A therapist steers a patient frame from the front by two handles; this is the right-hand one, 250 a year.

It stands on an upright steel plate, 49 x 46 mm, on the front of the right post. Take the middle of the plate's front face as datum. A console lies beneath the handle. Its top is 28 mm below the datum at the plate and rises forward to 37 mm above it, 200 mm ahead.

The therapist's hand holds a crossbar near the console's front edge, about 200 mm ahead, which should reach about 220 mm toward the frame's middle. A foam sleeve of 30 mm outside diameter, made for 25 mm tube, covers the bar and the corner. A plug closes the free end. Any point of the grip may be loaded with 300 N in any direction.

Held at one end only, the handle is twisted as well as bent by a hand at its tip. I bend it from 25 x 1.5 mm round tube in S355; the foam sleeve sets the diameter.

The worst push at the tip lies in the handle's plane, square to the line from the root: 300 x 0.305 = 92 N m. That gives about 150 MPa at the root, which S355 carries with a factor of about 2.4.

The tube runs 212 mm forward, turns 90° on a 50 mm radius and ends 220 mm inboard. The foam sleeve can be slid round that bend. It rises at 20°, close to the console's slope, and keeps about 20 mm between foam and console at the crossbar. That is snug for fingers. The root is milled at the same 20°, so that it lies flat on the upright plate for welding.

The model, in FreeCAD:

```python
"""Right handle, drawn upside down in the plane of its bend.

The origin is the middle of the plate's front face, and the tube leaves it toward -y.
In place it is turned 180 degrees about y, then tilted 20 degrees so that it rises forward.
"""

import FreeCAD as App
import Part
from FreeCAD import Vector

WIDTH = 850
FLAT_TUBE = (50, 25)
COLUMN_X = (WIDTH - FLAT_TUBE[0]) / 2
HANDLE_D = 25
HANDLE_WALL = 1.5
HANDLE_SLOPE = 20
HANDLE_REACH = 212
HANDLE_R = 50
HANDLE_END_X = 180


def ring(d, bore, centre, normal):
    wires = [Part.Wire(Part.makeCircle(size / 2, centre, normal)) for size in (d, bore)]
    return Part.makeFace(wires, "Part::FaceMakerBullseye")


def handle_tube(start):
    bore = HANDLE_D - 2 * HANDLE_WALL
    bend_y = -(HANDLE_REACH - HANDLE_R)

    root = ring(HANDLE_D, bore, Vector(0, -start, 0), Vector(0, -1, 0))
    root = root.extrude(Vector(0, bend_y + start, 0))

    bend = ring(HANDLE_D, bore, Vector(0, bend_y, 0), Vector(0, -1, 0))
    bend = bend.revolve(Vector(-HANDLE_R, bend_y, 0), Vector(0, 0, -1), 90)

    grip = ring(HANDLE_D, bore, Vector(-HANDLE_R, -HANDLE_REACH, 0), Vector(-1, 0, 0))
    grip = grip.extrude(Vector(-(COLUMN_X - HANDLE_END_X - HANDLE_R), 0, 0))

    return root.multiFuse([bend, grip]).removeSplitter()


def handle():
    """The left one, in the plane of its bend; the root is mitred to its plate."""
    tube = handle_tube(-6)
    waste = Part.makeBox(2 * HANDLE_D, HANDLE_D, 2 * HANDLE_D, Vector(-HANDLE_D, 0, -HANDLE_D))
    waste.rotate(Vector(0, 0, 0), Vector(1, 0, 0), HANDLE_SLOPE)
    return tube.cut(waste)


def make_right_handle():
    return handle().mirror(Vector(0, 0, 0), Vector(0, 0, 1))


result = make_right_handle()
Part.show(result)
```
